Backlash in a worm gear lets a welding torch rattle by 1.4 mm at its tip. A torsion spring between gearbox and worm wheel shall keep the wheel on one tooth flank. It should give about 0.4 N m at mid-swing, and stay between 0.15 and 0.7 N m over 20 degrees either way.

View the gearbox from the front, with the wheel shaft's axis as origin. The shaft is 15 mm thick here. The space between the front cover and the wheel is 8 mm deep. The chamber's flat floor lies 16.8 mm below the axis, from 0 to 31 mm to the right, and stays free within 3 mm of the cover. At mid-swing a 2 mm hole, 7 mm deep, faces you in the wheel, 6.4 mm right and 7.9 mm up. A 0.8 mm chamfer widens its mouth to 3.6 mm.

It runs in grease and moves with every weave, by up to 8 degrees either way of a centre that can be shifted by 12. 300 a year.

The torque may vary little over 40 degrees, so the spring must be soft and well wound up. I take 1.8 mm spring wire that at mid-swing stands at 19 mm mean diameter with 2.5 turns. The rate is 206,000 × 0.5153 / 149.2 = 711 N mm per radian, or 12.4 N mm a degree. Wound up 35 degrees at mid-swing it gives 0.43 N m, and 0.19 to 0.68 N m at the ends.

The program draws this wound-up shape. The spring must be coiled 35 degrees short of it, with 2.4 turns at 149.2 / (π × 2.403) = 19.8 mm mean diameter and 2.5 × 1.9 / 2.403 = 1.98 mm pitch, since winding up draws the coils together. Coiled as drawn, it would give no torque at mid-swing.

At 0.68 N m the wire bends at 32 × 680 / (π × 1.8³) = 1,190 MPa, and the coil's curvature makes that 1,280 MPa on its inside. One weave changes the torque by up to 16 × 12.4 = 198 N mm, and the stress by 370 MPa. That calls for high-tensile spring wire for moving loads, EN 10270-1 DH, with a strength of about 2,000 MPa.

At mid-swing the coils are 17.2 mm inside, so they clear the shaft by 1.1 mm. At 1.9 mm pitch there, and 1.86 mm when wound up furthest, they stay open and don't rub, and they fit the 8 mm depth.

Neither end needs a fastener. A straight 22 mm leg slopes down to the chamber's floor close to the cover and rests on it with its end, 18 mm right of the axis. The other end turns parallel to the shaft and goes about 5 mm into the wheel's hole, where the chamfer makes room for the last of the bend.

The part in build123d (millimetres):

```python
"""Weave spring. As fitted at mid-swing, wound up 35 degrees; right-handed about z from +x.

z is the shaft's axis and runs from the cover to the wheel; z = 0 is the middle of the leg, 1.1 mm from the cover.
Seen from the front, x points right and y down. To lie in place the spring is then turned 108.2 degrees clockwise.
"""

from build123d import *

EY = Vector(0, 1, 0)
EZ = Vector(0, 0, 1)
SPRING_WIRE = 1.8
SPRING_R = 9.5
SPRING_COILS = 2.5
SPRING_PITCH = 1.9
SPRING_LEG = 22
SPRING_BEND = 3.6
SPRING_TOE = 4
SPRING_TOE_AT = Vector(SPRING_R, SPRING_BEND).rotate(Axis.Z, 360 * SPRING_COILS)

rise, way = EZ * SPRING_COILS * SPRING_PITCH, EY.rotate(Axis.Z, 360 * SPRING_COILS)
knee = SPRING_TOE_AT + rise + EZ * SPRING_BEND
with BuildPart() as spring:
    with BuildLine() as path:
        Line((SPRING_R, -SPRING_LEG), (SPRING_R, 0))
        coil = Helix(SPRING_PITCH, rise.Z, SPRING_R)
        TangentArc(coil @ 1, knee, tangent=way)
        Line(knee, knee + EZ * SPRING_TOE)
    with BuildSketch(Plane((SPRING_R, -SPRING_LEG, 0), z_dir=EY)):
        Circle(SPRING_WIRE / 2)
    sweep(path=path.line)

result = spring.part
```
